Eight million a year: a spring that carries a relay's moving contact and its current of 3 A. Heights count from the armature's hinge axis. A plastic carrier is moulded round the blade from 3 to 8.3 and must hold it fast. The contact's 1.6 mm shank is at 18.9, and in place it sits 0.17 mm forward of the blade's plane in the carrier. A stranded lead of 0.2 mm² is soldered on near −2.7.

At each end of its travel the contact stops against a fixed one, while the carrier moves on by 0.2 mm at the front and 0.25 mm at the rear. Each should be pressed with 0.1 to 0.3 N. Neighbours stand at a pitch of 4.4 mm and need 1.4 mm of air between them. The blade may run from −5 to 21.

The piece is both spring and conductor, so it is stamped from phosphor bronze strip. At 0.2 x 2.9 mm with 10.6 mm free, its stiffness is 110,000 × 2.9 × 0.2³ / (4 × 10.6³) = 0.54 N/mm. The two overtravels then give 0.11 and 0.13 N. Stress at the carrier is 0.13 × 10.6 / (2.9 × 0.2²/6) = 71 MPa, which is low for a spring.

A width of 2.9 mm leaves 1.5 mm to the neighbour; the tip narrows to 2.6 mm. A 1.2 mm hole lets the carrier's plastic through as an anchor. It leaves 0.34 mm², or 8.8 A/mm² over a very short length. The tail has a 1.7 mm hole for the lead's solder joint; beside it 0.24 mm² is left, helped by the solder that fills the hole.

Just above the carrier, at 9, the fitted blade is kinked 1° forward, which brings the contact 0.17 mm forward. Before fitting it is bent 1.2° further, which gives the 0.2 mm at the front. The tail's corners are cut off by 0.6 mm and the tip's by 0.5 mm.

The part in build123d (millimetres):

```python
"""Contact blade."""

from build123d import *

SHANK_D = 1.6
CARRIER_Z = (3, 8.3)
BLADE_T = 0.2
BLADE_W = 2.9
BLADE_TIP_W = 2.6
BLADE_Z = (-4.2, 20.2)
BLADE_NECK = (13.5, 15)
REACH, SOLDER_Z, SOLDER_HOLE, ANCHOR_D = 18.9, -2.7, 1.7, 1.2
KINK_Z = 9
KINK = 1
CUT = Mode.SUBTRACT


def about(middle, size):
    return middle - size / 2, middle + size / 2


def prism(axis, points, span, mode=Mode.ADD, r=0):
    """An outline of (y, z) extruded along X, or of (x, z) along Y, with corners r."""
    plane = Plane.YZ.offset(span[0]) if axis == "X" else Plane.XZ.offset(-span[0])
    with BuildSketch(plane) as outline:
        Polygon(*points, align=None)
        if r:
            fillet(outline.vertices(), r)
    return extrude(outline.sketch, span[1] - span[0], dir=(axis == "X", axis == "Y", 0), mode=mode)


def rods(axis, centres, d, span, mode=Mode.ADD):
    """Round pins or holes along an axis; the centres are given in the two other coordinates."""
    plane = {"X": Plane.YZ.offset(span[0]), "Y": Plane.XZ.offset(-span[0]), "Z": Plane.XY.offset(span[0])}[axis]
    with BuildSketch(plane) as circles:
        with Locations(*centres):
            Circle(d / 2)
    return extrude(circles.sketch, span[1] - span[0], dir=[axis == a for a in "XYZ"], mode=mode)


def both_sides(half):
    """A symmetric outline from its right half."""
    return half + [(-u, v) for u, v in reversed(half)]


def blade_outline():
    w, t, (tail, tip) = BLADE_W / 2, BLADE_TIP_W / 2, BLADE_Z
    return both_sides([(w - 0.6, tail), (w, tail + 0.6), (w, BLADE_NECK[0]), (t, BLADE_NECK[1]), (t, tip - 0.5), (t - 0.5, tip)])


KINKED = Pos(0, BLADE_T / 2, KINK_Z) * Rot(KINK, 0, 0) * Pos(0, -BLADE_T / 2, -KINK_Z)
BLADE_HOLES = [(SOLDER_Z, SOLDER_HOLE), (sum(CARRIER_Z) / 2, ANCHOR_D), (REACH, SHANK_D)]

with BuildPart() as blade:
    prism("Y", blade_outline(), about(0, BLADE_T))
    for z, d in BLADE_HOLES:
        rods("Y", [(0, z)], d, about(0, BLADE_T), CUT)
    leaf = split(blade.part, Plane.XY.offset(KINK_Z), Keep.TOP, mode=Mode.PRIVATE)
    split(bisect_by=Plane.XY.offset(KINK_Z), keep=Keep.BOTTOM)
    add(KINKED * leaf)

result = blade.part
```
